Near the end of a drilling boom, a knuckle carries the hinge that swings the drill sideways, and the cylinder that does it. Two of these plates form the fork.

- Datum: the hinge pin's axis, with x forward in the plane of the plate.
- They are welded to the edges of two knuckle cheeks, from x = −330 to −140, and stand 200 mm apart.
- Hinge pin: 60 mm, M10 screw 47 mm ahead, 14 mm dowel 47 mm behind.
- Cylinder trunnion at (−320, 228): 60 mm pin, four M12 on a 100 mm circle at 45°.
- The cylinder, 152 mm across, reaches 402 mm behind its trunnion and must be guarded from falling stones. It swings on the trunnion, which turns its rear end 3 to 13° toward +y, and a valve block stands 36 mm proud of its outer side, 80 to 200 mm behind the trunnion.
- Load: 279 kN from the cylinder, shared by two plates.
- 24 a year are needed.

The cylinder lies between the plates, so the cheapest guard is the plate itself, made longer. Behind the trunnion a tail runs on to x = −816, past the cylinder's end at −722. Two slots of 150 × 52 mm lighten it.

Alone, the tail would be too narrow a guard: its outer edge lies at y = 284 to 298, but the swinging cylinder reaches y = 325 to 388, so 38 to 101 mm of it and the whole valve block would lie bare, and small stones would fall through the slots. So a 10 mm S355 cover is welded on top of the upper plate's tail, from x = −320 to −770 and y = 180 to 400. It closes both slots, reaches 12 mm further out than the cylinder, and is notched round the trunnion pin's 124 mm flange with 4 mm to spare. It weighs 7.3 kg.

The lower plate has no cover, because the valve block's hoses come up past its edge. So 12 of the 24 plates get one. The program draws the right boom's upper plate; the left boom's fork is turned over, so there the cover goes on the plate's other face.

The plate is 25 mm S355, flame cut. The hinge end has a radius of 100 mm. The trunnion has 70, and its weakest section, through two M12 holes, is 1,400 mm²: half of 279 kN gives 100 MPa there.

The lower edge is cut off at x = −330, where the cheeks' edges end, so the whole 190 mm of contact can be welded. A 40 mm hole lies between the cheeks. Both pin bores are reamed after the fork and its cover are welded, since two plates drilled singly wouldn't line up. The dowel fixes the hinge pin's angle for a sensor.

The part in OpenSCAD (millimetres):

```openscad
// Drill knuckle plate. Its slotted tail, with a cover on the upper plate, guards the wrist cylinder.

$fn = 96;

WRIST_PIN = 60;
PIN_SCREW = 10;
PIN_SCREW_OUT = 17;
TRUNNION_BOLTS = ring(100, 4, 45);
TRUNNION_EYE = 70;
PIN_DOWEL = 14;
WING_T = 25;
UPPER = true;  // false draws the lower plate, which has no cover: hoses pass its edge
GUARD_COVER = [450, 220, 10];  // length, width and thickness
GUARD_COVER_Y = 290;  // its middle
GUARD_NOTCH = 132;  // the notch clears the trunnion pin's flange of 124
TRUNNION = [-320, 228];
GUARD_TAIL_X = -760;
GUARD_SLOTS = [-500, -690];

function polar(radius, angle, centre = [0, 0]) = centre + radius * [cos(angle), sin(angle)];

function ring(circle, count, start = 0) =
    [for (k = [0 : count - 1]) polar(circle / 2, start + 360 * k / count)];

// Direction of the side that touches circles a and b, each [x, y, radius].
function heading(a, b) =
    atan2(b.y - a.y, b.x - a.x) - asin((b[2] - a[2]) / norm([b.x - a.x, b.y - a.y]));

// Turn from one heading to the next: anticlockwise round an eye, clockwise in a hollow.
function turn(from, to, radius) =
    let (t = ((to - from) % 360 + 360) % 360) radius < 0 ? t - 360 : t;

// A lug's outline, drawn anticlockwise round circles [x, y, radius]; radius 0 is a corner, a negative one a hollow.
module contour(eyes) {
    n = len(eyes);
    polygon([
        for (i = [0 : n - 1])
            let (
                eye = eyes[i],
                r = eye[2],
                from = heading(eyes[(i + n - 1) % n], eye),
                sweep = turn(from, heading(eye, eyes[(i + 1) % n]), r),
                steps = r == 0 ? 0 : max(1, ceil($fn * abs(sweep) / 360))
            )
            for (k = [0 : steps])
                polar(r, from - 90 + (steps == 0 ? 0 : sweep * k / steps), [eye.x, eye.y])
    ]);
}

module oblong(width, height, radius) {
    offset(r = radius)
        square([width - 2 * radius, height - 2 * radius], center = true);
}

module holes(diameter, points) {
    for (p = points)
        translate(p) circle(d = diameter);
}

// The seat of a pin that carries a sensor's magnet: a dowel clocks its flange.
module sensed_seat(diameter) {
    holes(diameter, [[0, 0]]);
    holes(PIN_SCREW, [[diameter / 2 + PIN_SCREW_OUT, 0]]);
    holes(PIN_DOWEL, [[-diameter / 2 - PIN_SCREW_OUT, 0]]);
}

module trunnion_seat() {
    holes(WRIST_PIN, [[0, 0]]);
    holes(12, TRUNNION_BOLTS);
}

module wing() {
    x = TRUNNION.x;
    y = TRUNNION.y;
    linear_extrude(WING_T, center = true)
        difference() {
            contour([
                [-330, -100, 0],
                [0, 0, 100],
                [x, y, TRUNNION_EYE],
                [GUARD_TAIL_X, y, 56],
                [x - 50, y - 105, -40],
                [-330, 70, 0]
            ]);
            sensed_seat(WRIST_PIN);
            translate(TRUNNION) trunnion_seat();
            holes(40, [[-230, 0]]);
            for (slot = GUARD_SLOTS)
                translate([slot, y]) oblong(150, 52, 24);
        }
}

module cover() {
    translate([0, 0, WING_T / 2])
        linear_extrude(GUARD_COVER[2])
            difference() {
                translate([TRUNNION.x - GUARD_COVER[0] / 2, GUARD_COVER_Y])
                    oblong(GUARD_COVER[0], GUARD_COVER[1], 20);
                translate(TRUNNION) circle(d = GUARD_NOTCH);
            }
}

union() {
    wing();
    if (UPPER) cover();  // the cover closes the slots
}
```
